Close the back of a prosthetic left hand so that it looks and feels like the back of a hand, and comes off for service. Origin on the wrist axis, X to the fingers, Y to the back, Z to the thumb.

The palm cover ends at Y -5.1. Its edge runs at about Z -34 and 27 at X 10, -42 and 35 at X 30, -41 and 38 at X 62, and -37 and 37 at X 94. The forearm at the wrist is 49 mm round and ends at X 0, where the hand turns on it. Inside lies a circuit board, X 22 to 75, Z -26.5 to 21.5, back face at Y 13.2, with plugs 2.8 mm high. It narrows to Z -18 ahead of X 58, and to Z 18 ahead of X 64. The index finger's metal block has its rear corner at X 45.2, Z 32.6, from Y -4 to 11.

M2 threads face the back at (X, Z) = (7.4, ±8), Y 8, and at (68.8, 21.8) and (61.2, -22.1), Y 11. Four knuckles lie at Y 4.5, X 83 to 92.5; the finger roots turn within 8.3 mm of them.

Expect knocks, sweat and yearly removal. 200 a year.

A domed skin that four screws hold is enough here: the cover protects and shapes the hand, and carries none of the grip. It is sintered nylon, printed hollow side up and dyed black, so scratches don't show a pale core as paint would. No mould is needed for 200 a year.

The wall is 1.6 mm. The skin starts as a 48.6 mm circle at the wrist, flush with the forearm, and flattens toward the knuckles while it stays above board and plugs. Its edge lies at Y -4.9, which leaves a 0.2 mm seam to the palm cover.

Bosses 6.4 mm thick reach down to the four threads. Each screw's head sits in a 4.4 mm well on 2 mm of nylon, so an M2x6 has 4 mm in the thread. All four screws are alike.

At the front the skin reaches over the knuckles, 8.7 mm from their axes. That hides the joints and leaves 0.4 mm to the turning finger roots, at its least when a finger is stretched right back.

The part in build123d (millimetres):

```python
"""Back cover."""

import cmath
import functools
import math
from bisect import bisect
from itertools import accumulate
from build123d import *

PALM_ROWS = [(0.4, -24.3, 24.3, 24.3, 24.3, 2, 2), (4, -27.5, 25, 24.3, 24.2, 2.2, 2.1), (10, -34.5, 27.5, 24.3, 23.8, 2.6, 2.5), (18, -39.5, 31.5, 24.2, 23, 3, 2.9), (30, -42.5, 35.5, 24, 22, 3.2, 3.3), (45, -42.5, 37.5, 23, 21, 3.3, 3.8),
             (62, -41, 38, 20, 19.8, 3.6, 4.4), (78, -40, 38, 15.5, 17.5, 4, 5.5), (94, -38, 37.5, 11, 14.5, 4, 6)]
PALM_WALL, COVER_SEAM_Y, BALL_BLEND = 1.6, -5, 8
PALM_SCREWS_SHORT, PALM_SCREWS_LONG = [(7.4, -8), (36, -35)], [(63, -19), (64, 18)]
BOSS_D, BOSS_HOLE_D, WELL_D, SCREW_GRIP = 6.4, 2.5, 4.4, 4
CHASSIS_Y = (-8, -3)
CHASSIS_FRONT = -10.6
KNUCKLE_Y = 4.5
FINGERS = {"index": (90.5, 28, 3, 71, 52), "middle": (92.5, 9.5, 0, 69, 52), "ring": (92, -9, -2, 65, 44), "little": (83, -28, -2, 71, 40)}
BLOCK_WIDE = 14
BLOCK_Y = (-6.5, 8.5)
BLOCK_REAR = -45
BLOCK_TOP_SCREWS = [(-22, -5.1), (-22, 5.1)]
BOOT_RINGS = [(31, -18, 14.5, 57, 26, 24), (28.5, -19.5, 21, 48, 24, 21.3), (27.5, -21.5, 27, 39, 23.3, 19.8), (26.5, -23.8, 33.5, 29, 22.5, 18.3), (26.5, -25.8, 40.5, 20, 21, 16.8), (28, -27.3, 47.5, 10, 19.3, 15.5)]
NECK_IN = 3.4
BEAD_IN = 2.6
COLLAR_IN = 4.6
NECK_HIGH = 1.5
BEAD_HIGH = 1
MODULES = {name: Pos(x, KNUCKLE_Y, z) * Rot(0, -fan, 0) * Rot(180, 0, 0) for name, (x, z, fan, _, _) in FINGERS.items()}


def xy(point):
    return point.real, point.imag


def spot(place, *point):
    return (place * Pos(*point)).position


def facing(at, way):
    """A place at a point, with Z along a direction."""
    return Plane(at, z_dir=way).location


def belt(*wheels):
    """The face inside a belt that runs anticlockwise round wheels (x, y, r); it passes inside a wheel whose r is negative."""
    wheels = [(complex(x, y), r) for x, y, r in wheels]
    ahead = wheels[1:] + wheels[:1]
    normals = [cmath.rect(1, cmath.phase(b - a) - math.acos((ra - rb) / abs(b - a))) for (a, ra), (b, rb) in zip(wheels, ahead)]
    edges = []
    for (a, ra), (b, rb), before, after in zip(wheels, ahead, normals[-1:] + normals, normals):
        if ra:
            turn = math.copysign((cmath.phase(after / before) * math.copysign(1, ra)) % math.tau, ra)
            edges.append(Edge.make_three_point_arc(*(xy(a + ra * n) for n in (before, before * cmath.rect(1, turn / 2), after))))
        edges.append(Edge.make_line(xy(a + ra * after), xy(b + rb * after)))
    return Face(Wire(edges))


def outline(*corners):
    """The face inside corners (x, y) or (x, y, radius)."""
    points = [complex(*c[:2]) for c in corners]
    if sum((a.conjugate() * b).imag for a, b in zip(points, points[1:] + points)) < 0:
        return outline(*corners[::-1])
    wheels = []
    for before, here, after, corner in zip(points[-1:] + points, points, points[1:] + points, corners):
        turn = cmath.phase((after - here) / (here - before))
        r = math.copysign(corner[2], turn) if len(corner) > 2 else 0
        wheels.append((*xy(here + cmath.rect(r / math.cos(turn / 2), cmath.phase(here - before) + turn / 2 + math.pi / 2)), r))
    return belt(*wheels)


def prism(face, start, end, plane=Plane.XY):
    return Solid.extrude(plane.offset(start) * face, plane.z_dir * (end - start))


def cuboid(x, y, z):
    return Solid.make_box(x[1] - x[0], y[1] - y[0], z[1] - z[0], Plane((x[0], y[0], z[0])))


def rod(place, d, start, end):
    return Solid.make_cylinder(d / 2, end - start, Plane(place).offset(start))


def cut(*tools):
    add(list(tools), mode=Mode.SUBTRACT)


def oval(a, b, n=2.0):
    """A closed outline, a to each side along X and b along Y. n: 2 is an ellipse, 6 nearly square. b and n may be (above, below)."""
    edges = []
    for side, high, power in zip((1, -1), *(v if isinstance(v, tuple) else (v, v) for v in (b, n))):
        turns = [k * math.pi / 400 for k in range(401)]
        fine = [Vector(a * math.copysign(abs(math.cos(t)) ** (2 / power), math.cos(t)), high * round(math.sin(t), 9) ** (2 / power)) * side for t in turns]
        run = [0, *accumulate((q - p).length for p, q in zip(fine, fine[1:]))]
        spots = [(bisect(run, s := run[-1] * k / 12) - 1, s) for k in range(1, 12)]
        points = [fine[0], *(fine[i] + (fine[i + 1] - fine[i]) * ((s - run[i]) / (run[i + 1] - run[i])) for i, s in spots), fine[-1]]
        edges.append(Edge.make_spline(points, [Vector(0, way * side * run[-1] / 12) for way in (1, -1)], parameters=list(range(13)), scale=False))
    return Wire(edges)


def even(rows, count):
    """Rows at even steps, on curves that pass through the given ones and never overshoot them."""
    steps = [math.dist(a, b) for a, b in zip(rows, rows[1:])]
    rates = [[(v - u) / h for u, v in zip(a, b)] for a, b, h in zip(rows, rows[1:], steps)]
    slopes = [rates[0], *([2 * p * q / (p + q) if p * q > 0 else 0 for p, q in zip(a, b)] for a, b in zip(rates, rates[1:])), rates[-1]]
    out = []
    for i in range(count):
        s, k = i * sum(steps) / (count - 1), 0
        while k < len(steps) - 1 and s > steps[k]:
            s, k = s - steps[k], k + 1
        t, h = s / steps[k], steps[k]
        out.append([(1 + 2 * t) * (1 - t) ** 2 * a + t * (1 - t) ** 2 * h * p + t * t * (3 - 2 * t) * b + t * t * (t - 1) * h * q for a, b, p, q in zip(rows[k], rows[k + 1], slopes[k], slopes[k + 1])])
    return out


def across(x, y=0.0, z=0.0, lean=0.0):
    """A section's place across X: its X along Z, its Y along -Y."""
    return Pos(x, y, z) * Rot(0, 0, lean) * Plane(origin=(0, 0, 0), x_dir=(0, 0, 1), z_dir=(1, 0, 0)).location


@functools.cache
def palm_body(wall=0.0):
    rows, wires = even(PALM_ROWS, 20), []
    for k, (x, low, high, front, back, n_front, n_back) in enumerate(rows):
        before, after = rows[max(k - 1, 0)], rows[min(k + 1, len(rows) - 1)]
        low_wall, high_wall = (wall * math.hypot(1, (after[i] - before[i]) / (after[0] - before[0])) for i in (1, 2))
        low, high, x = low + low_wall, high - high_wall, x + wall / 4 * ((k == len(rows) - 1) - (k == 0))
        mid = 2.5 * min(max(x, 0) / 40, 1)
        wires.append(across(x, mid, (low + high) / 2) * oval((high - low) / 2, (front + mid - wall, back - mid - wall), (n_front, n_back)))
    return Solid.make_loft(wires)


def boot_place(x, y, z, tilt, *_):
    return Pos(x, y, z) * Rot(tilt, 0, 0)


def boot_ring(row, inset=0.0, up=0.0):
    return boot_place(*row) * Pos(0, 0, up) * oval(row[4] - inset, row[5] - inset)


PALMWARD, BACKWARD = (0, -1, 0), (0, 1, 0)
FOOT_HOLES = [(PALM_SCREWS_SHORT[0][0], side * PALM_SCREWS_SHORT[0][1]) for side in (1, -1)]
block_top = lambda finger, k: spot(MODULES[finger], BLOCK_TOP_SCREWS[k][0], BLOCK_Y[0], BLOCK_TOP_SCREWS[k][1])
PALM_BOSSES = [(facing((x, CHASSIS_Y[0], z), PALMWARD), long) for places, long in ((PALM_SCREWS_SHORT, 6), (PALM_SCREWS_LONG, 12)) for x, z in places]
BACK_BOSSES = [(facing(at, BACKWARD), 6) for at in (*((x, -CHASSIS_Y[0], z) for x, z in FOOT_HOLES), block_top("index", 1), block_top("little", 0))]


def collar(inset, start, end):
    """A slice of the oval on which the thumb's rubber boot stands, on the palm cover."""
    return Solid.extrude(Face(boot_ring(BOOT_RINGS[0], inset, start)), Plane(boot_place(*BOOT_RINGS[0])).z_dir * (end - start))


def before_knuckles(face):
    """A side profile, drawn across each finger's share of the hand's width."""
    spans = [(-20, 9.9), (-9.9, 9.9), (-9.9, 10.3), (-9.2, 20)]
    return [module * prism(face, *span) for module, span in zip(MODULES.values(), spans)]


@functools.cache
def both_covers():
    seat, front = BOOT_RINGS[0], CHASSIS_FRONT + 1.6
    with BuildPart() as room:
        add(palm_body(PALM_WALL))
        cut(Solid.make_loft([boot_ring(seat, -1.2, -PALM_WALL), boot_ring(seat, -10.8, 10.5), boot_ring(seat, -10.8, 15)], ruled=True))
        cut(*before_knuckles(outline((front - 1.4, 12.7), (30, 12.7), (30, 40), (front - 1.4, 40))))
        cut(*(rod(place, BOSS_D, 0, 25) for place, _ in PALM_BOSSES + BACK_BOSSES))
    with BuildPart() as covers:
        add(palm_body())
        # the ball of the thumb, blended into the palm
        add(Solid.make_loft([boot_ring(seat, -0.6), boot_place(*seat) * Pos(0, -5.5, -14) * oval(seat[4] + 1, seat[5] + 2)]))
        fillet(covers.edges(Select.NEW).sort_by(SortBy.LENGTH)[-1], BALL_BLEND)
        cut(Solid.make_loft([boot_ring(seat, -0.2), boot_ring(seat, -8, 10)]))
        cut(room.part)
        add(collar(NECK_IN, -0.5, NECK_HIGH))
        add(collar(BEAD_IN, NECK_HIGH, NECK_HIGH + BEAD_HIGH))
        cut(collar(COLLAR_IN, -9, 5))
        for tool in before_knuckles(outline((front, 40), (front, -8.7, 8.5), (0, -8.7), (0, -30), (40, -30), (40, 40))):
            cut(tool)
        cut(*(rod(place, BOSS_HOLE_D, -1, 25) for place, _ in PALM_BOSSES + BACK_BOSSES))
        cut(*(rod(place, WELL_D, long - SCREW_GRIP, 25) for place, long in PALM_BOSSES + BACK_BOSSES))
    return covers.part


with BuildPart() as cover:
    add(both_covers())
    split(bisect_by=Plane.XZ.offset(-0.1 - COVER_SEAM_Y), keep=Keep.BOTTOM)
    cut(MODULES["index"] * cuboid((BLOCK_REAR - 0.3, BLOCK_REAR + 4), (0, 12), (-BLOCK_WIDE / 2 - 0.3, 0)))  # room for the rear corner of the index finger's block

result = cover.part
```
